After a motor's slots are wound, each needs its mouth closed and its two coils kept apart, as they belong to different phases.

- Datum: motor axis; distances run along the neighbouring teeth, 30° apart.
- Slot liner: 0.25 mm film. Its feet under the tooth tips have their upper face at 17.65 and end 3.6 from each tooth's centreline. Its sides have their inner face 2.45 from that line. Along the slot's middle its floor is 28.2 from the axis.
- Coils: begin at 18.8, with a 1.4 mm lane between them.
- Core 50 mm long, liner 54.5.
- 325 V DC link; at least 2 mm of creepage from copper to tooth tip.
- Up to 140 °C; resin is cast in afterwards.
- Goes in from the end of the core.
- 120,000 a year.

The section is the same from end to end and slides in lengthwise, so it is an extruded profile cut to 54.5 mm, as long as the liner. PPSU stays firm well above 140 °C.

The profile is a T. Its head, 1.05 mm thick, lies on the liner's feet with 0.05 mm of play and laps each by about 1.1 mm. From the copper, the path runs down the head's edge, across the lap and over the foot: 1.05 + 1.1 + 0.25 = 2.4 mm. The head is bent in the middle, to follow the two tooth tips.

The stem stands in the lane that the winding needle left. At 0.8 mm it has 0.3 mm on each side, so it passes coils that bulge a little and resin can flow in beside it. It ends 28 mm from the axis, 0.2 mm short of the liner's floor. Its corners are rounded by 0.3 mm so that they don't scrape the enamel.

CAD program (OpenSCAD, mm):

```openscad
// Slot wedge. Slid in after winding: its head laps the liner's feet and shuts the slot's mouth, and its stem parts the two phases.

$fn = 96;

SLOTS = 12;
SHEETS = 100;
SHEET_T = 0.5;
STACK_L = SHEETS * SHEET_T;
TOOTH_W = 4.4;
TOOTH_TIP = 17.4;
HALF_PITCH = 180 / SLOTS;
LINER_T = 0.25;
LINER_R = 0.3;
LINER_CUFF = 2.25;
LINER_L = STACK_L + 2 * LINER_CUFF;
WEDGE_T = 1.05;
WEDGE_STEM = 0.8;
WEDGE_END = 28;
WEDGE_PLAY = 0.05;

under = TOOTH_TIP + LINER_T + WEDGE_PLAY;
side = TOOTH_W / 2 + LINER_T + WEDGE_PLAY;

function turn(p, a) = [p.x * cos(a) - p.y * sin(a), p.x * sin(a) + p.y * cos(a)];

half = [for (along = [under, under + WEDGE_T]) turn([along, side], -HALF_PITCH)];
ridge = [for (along = [under, under + WEDGE_T]) [along / cos(HALF_PITCH), 0]];

// Rounds every corner, outer ones first, then inner ones
module fillet(r) {
    offset(r = -r) offset(delta = r)
        offset(r = r) offset(delta = -r)
            children();
}

module section() {
    stem_start = ridge[0].x + WEDGE_T / 2;

    polygon([
        ridge[0], half[0], half[1],
        ridge[1], [half[1].x, -half[1].y], [half[0].x, -half[0].y]
    ]);
    translate([stem_start, -WEDGE_STEM / 2])
        square([WEDGE_END - stem_start, WEDGE_STEM]);
}

module wedge() {
    linear_extrude(height = LINER_L)
        fillet(LINER_R)
            section();
}

wedge();
```
